Design the outer tube of a water-cooled spindle. Datum: the front end of its cooling jacket, measuring backwards.

- Jacket: 75.03 outside, 0 to 181, with water at 3 bar in open channels on its outside, between two O-rings. It must be gripped and located endwise. Its shrink fit and that of the stator inside it swell the tube by up to 0.07 on the diameter.
- Front cap, 80 outside, ends at -4.3; a flange of 74.9 fills -7 to 0. Rear cap, 80 outside, starts at 191.3, with a spigot of 73.9 ahead of it from 189; a flange of 73.6 fills 181 to 189.
- Floating ring: it carries the spindle by a recess, 85.3 across, from 70.5 to 75.5, where a lock ring, 80.6 in bore and screwed in from the front, clamps it. Behind that its bore is 80.12, and the spindle enters it from the front. A 3 mm pin at 73.5 points inwards to radius 41 and stops rotation.
- Two rubber collars, 78 in bore and 3 wide, are banded on at 47 and 131.3.

A side load of 105 N acts 79 mm ahead of the datum. Wet abrasive dust. 200 a year.

Water inside and wet dust outside call for stainless steel; 304 is available as thick tube, from which the shell is turned and its bore and outside ground.

It is 195 mm long, 80 outside and 75 inside, so the jacket is a 0.03 mm shrink fit. At the rear the bore steps to 74, which locates the jacket's end. The front mouth opens to 76.4 over 2 mm to lead the O-rings in.

A shoulder 85 across and 5 thick fits the floating ring's recess. A notch 3.2 wide in it takes the pin. Everything behind the shoulder stays at 80, so it passes the ring's bore, even when swollen to 80.07.

The collars sit in grooves 78.4 in diameter and 3.2 wide. The wall there is 1.7 mm: water pressure gives 0.3 × 37.5 / 1.7 = 6.6 MPa and the side load about 2 MPa in bending. The shrink fits load it far more: swelling by 0.07 gives up to 0.07 / 75 × 193000 = 180 MPa round the tube. With the water that is 187 MPa, against a yield of 205 MPa for annealed 304. It holds, but the fits must not be made tighter.

The model, in build123d:

```python
"""Shell.

Its front end is at z = 0, 4 mm ahead of the brief's datum, and z runs backwards.
Names in _X or _XS are places along the whole spindle, on a scale where the brief's datum is at -92.
"""

import math
from build123d import *

EDGE, LEAD = 0.3, 0.5  # broken edge, lead-in chamfer
PIN_D = 3
BLOCK_W, BLOCK_L = 132, 68
BLOCK_X = -BLOCK_L / 2
BODY_D = 80
RING_X = -27
SHOULDER_D, SHOULDER_Z, SHOULDER_L = 85, 5.5, 5  # the lock ring clamps this shoulder of the shell in the floating ring
RING_KEY_R = 41
NOTCH_W, NOTCH_FLOOR_R = PIN_D + 0.2, RING_KEY_R - 0.4
RING_FLOOR_Z = SHOULDER_Z + SHOULDER_L
FRONT_COVER_L = 8
REAR_COVER_L = 7
RETAINER_L = 5
FRONT_WEB_Z = 7
REAR_WEB = 2
SKIN_GAP = 0.2
COLLAR_L = 3
COLLAR_SEAT_D = 78.4
FRONT_COVER_X = BLOCK_X - FRONT_COVER_L
FRONT_WEB_X = FRONT_COVER_X + FRONT_WEB_Z
REAR_RETAINER_L = REAR_COVER_L - REAR_WEB
FRONT_RIDGE, REAR_RIDGE = RETAINER_L + FRONT_WEB_Z - LEAD, REAR_RETAINER_L - SKIN_GAP
NOSE_X = -131
NOSE_L = 20
BAND_L = 15
SHELL_X = NOSE_X + NOSE_L + BAND_L
SHELL_L = 195
JACKET_D, JACKET_X, JACKET_L, SHELL_STEP_D = 75, -92, 181, 74
JACKET_END_X = JACKET_X + JACKET_L
SHOULDER_ZS = (RING_X + SHOULDER_Z - SHELL_X, RING_X + RING_FLOOR_Z - SHELL_X)
SHELL_OUT = [(BODY_D, 0, EDGE), (BODY_D, SHOULDER_ZS[0]), (SHOULDER_D, SHOULDER_ZS[0], EDGE), (SHOULDER_D, SHOULDER_ZS[1], EDGE), (BODY_D, SHOULDER_ZS[1]), (BODY_D, SHELL_L, EDGE)]
SHELL_MOUTH = (JACKET_D + 1.4, 2)  # a 20 degree lead-in for the O-rings
COLLAR_XS = (FRONT_WEB_X - FRONT_RIDGE, BLOCK_X + BLOCK_L + REAR_WEB + REAR_RIDGE - COLLAR_L)
COLLAR_SEATS = [(COLLAR_SEAT_D, x - SHELL_X - SKIN_GAP / 2, COLLAR_L + SKIN_GAP) for x in COLLAR_XS]
SHELL_IN = [(SHELL_MOUTH[0], 0), (JACKET_D, SHELL_MOUTH[1]), (JACKET_D, JACKET_END_X - SHELL_X), (SHELL_STEP_D, JACKET_END_X - SHELL_X), (SHELL_STEP_D, SHELL_L, LEAD)]


def contour(outside, inside):
    """The half section (radius, z) between two outlines, with its corners chamfered."""
    corners = [(c[0] / 2, c[1], c[2] if len(c) > 2 else 0) for c in outside + inside[::-1]]
    points = []
    for before, (r, z, size), after in zip(corners[-1:] + corners, corners, corners[1:] + corners[:1]):
        for other in (before, after) if size else ():
            share = size / math.dist((r, z), other[:2])
            points.append((r + (other[0] - r) * share, z + (other[1] - z) * share))
        if not size:
            points.append((r, z))
    return points


def half_section(outside, inside):
    with BuildSketch(Plane.XZ, mode=Mode.PRIVATE) as sketch:
        Polygon(*contour(outside, inside), align=None)
    return sketch.sketch


def groove(bottom, z, width, toward):
    """The section of a groove, from its bottom diameter to the diameter toward which it is open."""
    return half_section([(max(bottom, toward), z), (max(bottom, toward), z + width)], [(min(bottom, toward), z), (min(bottom, toward), z + width)])


with BuildPart() as shell:
    revolve(half_section(SHELL_OUT, SHELL_IN), Axis.Z)
    for seat in COLLAR_SEATS:
        revolve(groove(*seat, BLOCK_W), Axis.Z, mode=Mode.SUBTRACT)
    with Locations((NOTCH_FLOOR_R, 0, SHOULDER_ZS[0])):
        Box(SHOULDER_L, NOTCH_W, SHOULDER_L, align=(Align.MIN, Align.CENTER, Align.MIN), mode=Mode.SUBTRACT)

result = shell.part
```
